The plate closes one end of a gripper's jaw channel, holds two guide rods and stops the opening jaw. Measure x outwards from the housing's end face, and z up from that face's lower edge.

1. Housing: end face 40 mm wide and 48 mm high. Jaw channel 32 x 15 mm, centred at z = 36. M4 threads, 8.5 mm deep, at y = ±14, z = 5 and 22.
2. Guide rods: 7.96 mm across, at y = ±9, z = 36, ending at x = 1.5. Each has an M3 thread in its end, 8 mm deep. They must line up with the channel.
3. Jaw: its heel must stop at x = -2.
4. Loads: 247 N of steady thrust from the jaw, plus its blow; about 350 N across a rod.
5. Room: up to 14 mm outwards, with no screw heads standing out.

Dry indoor use. Two a gripper, 1,000 a year.

The rods must follow the channel, so the channel itself locates the plate. A pilot of 31.9 x 14.9 mm enters it with 0.1 mm of play. It is 2 mm high, which makes its face the jaw's stop as well.

The rod seats are 8 mm bores through the pilot, 3.5 mm deep, and are cut in the same set-up as the pilot. Their position then depends on the machine and not on a second clamping.

The plate is milled from 6061 bar, 38 x 48 mm and 8 mm thick, and anodised black. That thickness sinks the M4 heads by 5 mm and the M3 heads by 3.5 mm, and still leaves 3 mm of metal under each head.

Four M4 screws hold the lower part. Beside the channel there are none: the M3 screws into the rods tie the plate to its partner at the far end.

The model, in CadQuery:

```python
"""End plate."""

import cadquery as cq

M3_CLEAR, M3_COUNTERBORE = 3.4, 6.5
M4_CLEAR, M4_COUNTERBORE = 4.5, 8
EDGE = 0.5  # chamfer of outer edges and lead-ins
FINE_EDGE = 0.3
JAW_BUSH_ID = 8
FLANGE_H = 12
BODY_H = 48
TOP = FLANGE_H + BODY_H
GUIDE_Y, GUIDE_Z = 9, TOP - 12
CHANNEL_W, CHANNEL_H = 32, 15
PLATE_T, PLATE_W = 8, 38
PLATE_SCREW_Y, PLATE_SCREW_Z = 14, (5, 22)
PLATE_SCREW_SINK, GUIDE_SCREW_SINK = 5, 3.5  # ISO 4762 M4 into the housing, M3 into the guide rods
PILOT_H, PILOT_CORNER, PILOT_PLAY = 2, 1, 0.1  # centres the plate in the channel; its face stops the open jaw
GUIDE_SEAT_X = 1.5

guide_z = GUIDE_Z - FLANGE_H
guide_points = [(y, guide_z) for y in (-GUIDE_Y, GUIDE_Y)]
screw_points = [(y, z) for y in (-PLATE_SCREW_Y, PLATE_SCREW_Y) for z in PLATE_SCREW_Z]

plate = (
    cq.Workplane("YZ")
    .center(0, BODY_H / 2)
    .rect(PLATE_W, BODY_H)
    .extrude(PLATE_T)
    .edges("|X").chamfer(EDGE)
    .faces(">X").edges().chamfer(FINE_EDGE)
)

# pilot
pilot = (
    cq.Workplane("YZ")
    .center(0, guide_z)
    .rect(CHANNEL_W - PILOT_PLAY, CHANNEL_H - PILOT_PLAY)
    .extrude(-PILOT_H)
    .edges("|X").chamfer(PILOT_CORNER)
    .faces("<X").edges().chamfer(EDGE)
)
plate = plate.union(pilot)

# screws of the guide rods; behind them the seats
plate = (
    plate.faces("<X").workplane(origin=(0, 0, 0))
    .pushPoints(guide_points)
    .circle(JAW_BUSH_ID / 2)
    .cutBlind(-(PILOT_H + GUIDE_SEAT_X))
    .faces("<X").edges("%CIRCLE").chamfer(FINE_EDGE)
    .faces(">X").workplane(origin=(0, 0, 0))
    .pushPoints(guide_points)
    .cboreHole(M3_CLEAR, M3_COUNTERBORE, GUIDE_SCREW_SINK, PLATE_T)
)

# screws into the housing
plate = (
    plate.faces(">X").workplane(origin=(0, 0, 0))
    .pushPoints(screw_points)
    .cboreHole(M4_CLEAR, M4_COUNTERBORE, PLATE_SCREW_SINK, PLATE_T)
    .faces(">X").edges("%CIRCLE").chamfer(FINE_EDGE)
)

result = plate
```
